Six microphones sit on a ring-shaped circuit board under the top of a robot's head, and each must hear only through its own port. The ports are 2 mm holes in a flat plastic wall, equally spaced on a 70 mm circle. The board is 84 mm across with an 18.5 mm hole; a camera with an 18 mm threaded barrel passes through the middle of wall and board, and its nut clamps the board 1.4 mm below the wall. We need a seal for that gap, 3,600 a year. It should stop sound leaking from port to port and from the loudspeakers inside the head, and keep the board's ports in line while the nut is tightened.

The gap is 1.4 mm and neither wall nor board is perfectly flat, so the seal is soft foam, 2 mm thick. At 1.4 mm it is squeezed by 30 %, enough to close round every port. But foam alone wouldn't stop the nut there: it presses on the board's middle, and at a pitch of 1 mm each further turn could take up to 1 mm more out of the gap. That would crush the foam under the nut and dish the board, so that the ports, 35 mm out, are squeezed less than the middle. The gasket's middle hole therefore leaves room for a hard ring round the barrel, 1.4 mm thick, 18.5 mm inside and 23 mm outside, which the nut clamps between board and wall. The ring is a piece of its own, and the head's designer is asked to add it. Adhesive on both sides keeps the board from turning with the nut.

One ring does the work of six small washers and goes on in one move. It is 84 mm across, as large as the board, with a middle hole of 25 mm that clears the hard ring by 1 mm all round.

Its six holes are 4 mm, twice the port's size. Foam bulges inward when squeezed and may be stuck on slightly off centre; 1 mm all round keeps it out of the sound's way. Outside each hole 5 mm of foam remains as a seal against the loudspeakers. A steel-rule die cuts outline and holes in one stroke.

CAD program (CadQuery, mm):

```python
"""Microphone gasket."""

import cadquery as cq

SMALL_T = 2
MIC_CIRCLE = 70

result = (
    cq.Workplane("XY")
    .circle(MIC_CIRCLE / 2 + 7)
    .circle(12.5)  # room for the hard ring, 23 across, that stops the camera's nut
    .extrude(SMALL_T)
    .cut(
        cq.Workplane("XY")
        .polarArray(MIC_CIRCLE / 2, 0, 360, 6)
        .circle(4 / 2)
        .extrude(SMALL_T)
    )
)
```
